- This piece covers the flanks of a 7.5 g beetle toy for cats, stands it on its legs and cushions it against walls.
- Axes in mm: z up from the floor, y back from the nose, x from the centreline.
- ABS shell that it grips: back 14 wide, y 9–43.2, top z 16.2, with a fishbone pattern raised 0.55 that must stay visible; bare head 14 wide, y 1.2–13.3; lower edge z 9.7.
- Housing comes up through it from below: 12.9 wide under the head, 11 at y 19–23, 5 at the tail (y 42.6).
- A motor in the head shakes the toy with 0.64 N, 150 times a second; this must drive it toward the nose.
- After a fall the toy must bounce and roll back onto its feet.
- Whole toy within 18 wide and 55 long.
- Claws, teeth, dry floors; 300,000 a year in two colours.

Shaking becomes forward motion only if the feet give in one direction. Each of the twelve legs starts upright and curves 1.8 mm back to its foot, so it bends under load and springs the toy forward. Legs taper from 1.9 to 1.5 mm. Were the toy held still, they would carry (0.64 + 0.07) N / 12 = 0.06 N each when the motor's force points down, if they share it evenly. In running, the toy's own mass takes up part of that force and each landing adds to it, so the true peak has to be measured; averaged over time the load is only the toy's weight, 0.07 N / 12 = 0.006 N each. Their roots flare along the row, where the bending is greatest.

TPE of 55 Shore A, in a grade that bonds to ABS, is injected over the shell. Legs, feelers and bumper come out in the same shot, with nothing for a cat to pull out of a socket, and a new colour is only a new pigment.

The skin is 0.7 mm thick, so it ends 0.15 mm above the fishbone and shields its edges. It turns under the shell's lower edge to z 9.0, which hooks it on. Round the head, a bumper 1.6 mm high stands out 0.9 mm. How well the toy rights itself has to be tested.

CAD program (CadQuery, mm):

```python
"""Skin."""

import math
import cadquery as cq


class Dome:
    def __init__(self, base, top, front, widest, crown, rear, half_width, fullness, shoulder, front_slope, side_slope, rear_slope):
        self.base, self.top = base, top
        self.front, self.widest, self.crown, self.rear = front, widest, crown, rear
        self.half_width, self.fullness, self.shoulder = half_width, fullness, shoulder
        self.front_slope, self.side_slope, self.rear_slope = front_slope, side_slope, rear_slope


BACK = Dome(base=9.0, top=16.9, front=8.3, widest=21.5, crown=24.5, rear=43.9, half_width=7.7, fullness=(2.7, 3.0),
            shoulder=0.65, front_slope=(0.03, 0.45), side_slope=(0.02, 0.7), rear_slope=(0.03, 0.32))
HEAD = Dome(base=9.7, top=16.6, front=1.2, widest=8.0, crown=8.4, rear=13.3, half_width=7.0, fullness=(1.75, 2.0),
            shoulder=0.6, front_slope=(0.16, 0.43), side_slope=(0.02, 0.68), rear_slope=(0.03, 0.5))
SEAM_Z = HEAD.base  # the shell sits on the housing here
SKIN = 0.7
LAND = 0.55  # width of the cemented seam, and of the skin's hem under the head
PLAY = 0.05  # a side, for cement and along the soft skin
STRIPE_NECK, STRIPE_TAIL, STRIPE_END_Y = (4.9, 10.5), (2.6, 40.8), 41.8
BRANCHES = [  # root, knee and tip of each
    ((3.2, 17.3), (5.4, 18.7), (6.5, 20.4)),
    ((2.7, 22.7), (4.9, 24.0), (6.1, 25.7)),
    ((2.2, 28.5), (4.5, 29.7), (5.8, 31.4)),
    ((2.1, 35.0), (4.0, 36.2), (5.1, 37.9)),
]
BRANCH_WIDTHS = (1.8, 1.2, 0.5)
BRANCH_RADII = (0.5, 3.0, 0.2)
RIM_Z, RIM_HEIGHT, RIM_WIDTH, RIM_LEAN = 9.4, 1.6, 0.9, 0.1
RIM_WRAP = 150  # degrees to each side of the nose
LIP_RISE, LIP_HALF_WIDTH = 0.45, 2.8  # the rim arches up between the feelers
FEELER_PATH = [(1.9, 1.2, 9.5), (2.3, 0.2, 9.4), (3.2, -0.7, 9.2), (5.0, -1.1, 9.0)]
FEELER_ROOT_D, FEELER_TIP_D = 1.1, 0.7
HEM_R = 0.4  # the lower edge of the back
FEELER_FLARE, LEG_FLARE, FLARE_L = (0.15, 0.6), (0, 0.5), 2.2  # roots blend into the skin: what their two half axes gain, over that length
LEG_FIRST_Y, LEG_PITCH = 13.9, 4.25
LEG_ROOT_X = (5.9, 6.4, 6.6, 6.6, 6.4, 6.0)  # the row follows the flank
LEG_ROOTS = [(side, side * x, LEG_FIRST_Y + k * LEG_PITCH) for side in (1, -1) for k, x in enumerate(LEG_ROOT_X)]
LEG_ROOT_D, LEG_FOOT_D, FOOT_R = 1.9, 1.5, 0.5
LEG_KNEE_Z, LEG_SWEEP, LEG_SPLAY = 7.5, 1.8, 0.2  # upright above the knee, then an arc back and out
HULL = [  # y, half width at the seam
    (3.1, 4.4),
    (14.5, 4.5),
    (17.0, 5.0),
    (19.4, 5.5),
    (23.0, 5.5),
    (26.0, 5.35),
    (35.8, 4.8),
    (42.6, 2.5),
]
CHIN_R, TAIL_R = 1.5, 0.9


def ease(t, a, b, c, d):
    """A cubic Bezier curve's value."""
    return (1 - t) ** 3 * a + 3 * t * (1 - t) ** 2 * b + 3 * t * t * (1 - t) * c + t**3 * d


def oval_point(angle, a, b, fullness):
    """A point on a superellipse with half axes a and b."""
    c, s = math.cos(math.radians(angle)), math.sin(math.radians(angle))
    reach = (abs(c) ** fullness + abs(s) ** fullness) ** (-1 / fullness)
    return a * c * reach, b * s * reach


def contour(dome, t=0.0, inset=0.0):
    """The level line of a dome, from t = 0 at its foot to 1 at its crown. It starts at the rear."""
    def left(slope):
        return ease(t, 1, 1 - slope[0], slope[1], 0)

    front = dome.crown + (dome.front + inset - dome.crown) * left(dome.front_slope)
    rear = dome.crown + (dome.rear - inset - dome.crown) * left(dome.rear_slope)
    widest = dome.crown + (dome.widest - dome.crown) * left((0, 0))
    half_width = (dome.half_width - inset) * left(dome.side_slope)
    z = dome.base + (dome.top - inset - dome.base) * ease(t, 0, dome.shoulder, 1, 1)
    points = []
    for angle in range(0, 360, 15):
        behind = not 90 < angle < 270
        fullness = 2 + (dome.fullness[behind] - 2) * (1 - t * t)
        along, across = oval_point(angle, rear - widest if behind else widest - front, half_width, fullness)
        points.append(cq.Vector(across, widest + along, z))
    return cq.Edge.makeSpline(points, periodic=True, parameters=list(range(len(points) + 1)))


def dome_body(dome, inset=0.0):
    """The dome as a solid, less a wall of that inset."""
    rings = [cq.Wire.assembleEdges([contour(dome, 0.98 * k / 12, inset)]) for k in range(13)]
    return cq.Workplane(obj=cq.Solid.makeLoft(rings))


def head_plan(inset):
    """The foot of the head as a face."""
    return cq.Face.makeFromWires(cq.Wire.assembleEdges([contour(HEAD, 0, inset)]))


def hull_plan(inset):
    """The housing's rim as a sketch."""
    side = [(half - inset, y) for y, half in HULL]
    side[0], side[-1] = (side[0][0], side[0][1] + inset), (side[-1][0], side[-1][1] - inset)
    return (
        cq.Sketch()
        .polygon([*side, *[(-x, y) for x, y in reversed(side)], side[0]])
        .vertices("<Y").fillet(CHIN_R - inset).reset()
        .vertices(">Y").fillet(TAIL_R - inset).reset()
    )


def stripe_plan():
    """The fishbone from above."""
    up = cq.Vector(0, 0, 1)
    side = [(*STRIPE_NECK, 0)]
    for root, knee, tip in BRANCHES:
        root, knee, tip = cq.Vector(root), cq.Vector(knee), cq.Vector(tip)
        across = (cq.Vector(0, 1, 0), up.cross((tip - root).normalized()), up.cross((tip - knee).normalized()))
        stations = list(zip((root, knee, tip), across, BRANCH_WIDTHS, BRANCH_RADII))
        for way, run in ((-1, stations), (1, reversed(stations))):
            for middle, normal, width, radius in run:
                corner = middle + normal * (way * width / 2)
                side.append((corner.x, corner.y, radius))
    side.append((*STRIPE_TAIL, 2 * BRANCH_RADII[0]))
    corners = [*side, (0, STRIPE_END_Y, BRANCH_RADII[1]), *[(-x, y, radius) for x, y, radius in reversed(side)]]
    plan = cq.Sketch().polygon([(x, y) for x, y, _ in [*corners, corners[0]]])
    for x, y, radius in corners[1:-1]:
        plan = plan.vertices(cq.selectors.NearestToPointSelector((x, y, 0))).fillet(radius).reset()
    return plan


def stripe_prism():
    return cq.Workplane("XY", origin=(0, 0, SEAM_Z)).placeSketch(stripe_plan()).extrude(BACK.top)


def shell_core_body():
    """What the skin lies on: the head, and the back less the skin's thickness."""
    below = cq.Workplane("XY").box(2 * BACK.rear, 2 * BACK.rear, SEAM_Z, centered=(True, True, False))
    return dome_body(BACK, SKIN).cut(below).union(dome_body(HEAD))


def back_body():
    """The back with its rounded hem."""
    return dome_body(BACK).faces("<Z").edges().fillet(HEM_R)


def rod(path, root_d, tip_d, tip_r, flare):
    """A tapering round rod along a path, with a flared root and a rounded tip."""
    rings = []
    across = cq.Vector(0, 0, 1) if abs(path.tangentAt(0).z) < 0.5 else cq.Vector(1, 0, 0)
    for share in (k / 12 for k in range(13)):
        heading = path.tangentAt(share)
        plane = cq.Plane(path.positionAt(share), across - heading * across.dot(heading), heading)
        radius, blend = (root_d + (tip_d - root_d) * share) / 2, max(1 - share * path.Length() / FLARE_L, 0) ** 2
        ring = [plane.toWorldCoords(oval_point(turn, *[radius + gain * blend for gain in flare], 2)) for turn in range(0, 360, 30)]
        rings.append(cq.Wire.assembleEdges([cq.Edge.makeSpline(ring, periodic=True, parameters=list(range(len(ring) + 1)))]))
    tip = cq.selectors.NearestToPointSelector(path.positionAt(1).toTuple())
    return cq.Workplane(obj=cq.Solid.makeLoft(rings)).faces(tip).edges().fillet(tip_r).val()


def leg_body(side):
    """One leg, with its root over the origin and its foot on the floor."""
    top = SEAM_Z - SKIN / 3
    path = cq.Edge.makeBezier([
        cq.Vector(0, 0, top),
        cq.Vector(0, 0, LEG_KNEE_Z),
        cq.Vector(0, 0, LEG_KNEE_Z / 2),
        cq.Vector(side * LEG_SPLAY, LEG_SWEEP, 0),
    ])
    leg = rod(path, LEG_ROOT_D, LEG_FOOT_D, FOOT_R, LEG_FLARE)
    return leg.moved(cq.Location((0, 0, -leg.BoundingBox().zmin)))


def rim_body():
    """The bumper round the head."""
    foot = contour(HEAD)
    rings = []
    for angle in range(-RIM_WRAP, RIM_WRAP + 1, 6):
        at = 0.5 + angle / 360
        point = foot.positionAt(at)
        outward = foot.tangentAt(at).cross(cq.Vector(0, 0, -1))
        from_nose = abs(angle) / 360 * foot.Length()
        rise = LIP_RISE * math.cos(math.pi / 2 * min(from_nose / LIP_HALF_WIDTH, 1)) ** 2
        middle = cq.Vector(point.x, point.y, RIM_Z + rise)
        section = [oval_point(turn, RIM_WIDTH, RIM_HEIGHT / 2, 4) for turn in range(180, 540, 20)]
        ring = [middle + outward * (u - RIM_LEAN * v) + cq.Vector(0, 0, v) for u, v in section]
        rings.append(cq.Wire.assembleEdges([cq.Edge.makeSpline(ring, periodic=True)]))
    return cq.Solid.makeLoft(rings)


def soft_trim():
    """Rim, feelers and legs."""
    paths = [cq.Edge.makeSpline([cq.Vector(side * x, y, z) for x, y, z in FEELER_PATH]) for side in (1, -1)]
    feelers = [rod(path, FEELER_ROOT_D, FEELER_TIP_D, 0.4 * FEELER_TIP_D, FEELER_FLARE) for path in paths]
    leg = {side: leg_body(side) for side in (1, -1)}
    legs = [leg[side].moved(cq.Location((x, y, 0))) for side, x, y in LEG_ROOTS]
    return cq.Workplane("XY").newObject([rim_body(), *feelers, *legs])


def mouth_body():
    """The opening in the skin's underside, in which the housing sits."""
    head = cq.Solid.extrudeLinear(head_plan(LAND - PLAY), cq.Vector(0, 0, -2))
    return (
        cq.Workplane("XY", origin=(0, 0, SEAM_Z))
        .placeSketch(hull_plan(-PLAY))
        .extrude(-2)
        .union(cq.Workplane(obj=head))
    )


result = (
    back_body()
    .cut(stripe_prism())
    .union(soft_trim())
    .cut(shell_core_body())
    .cut(mouth_body())
)
```
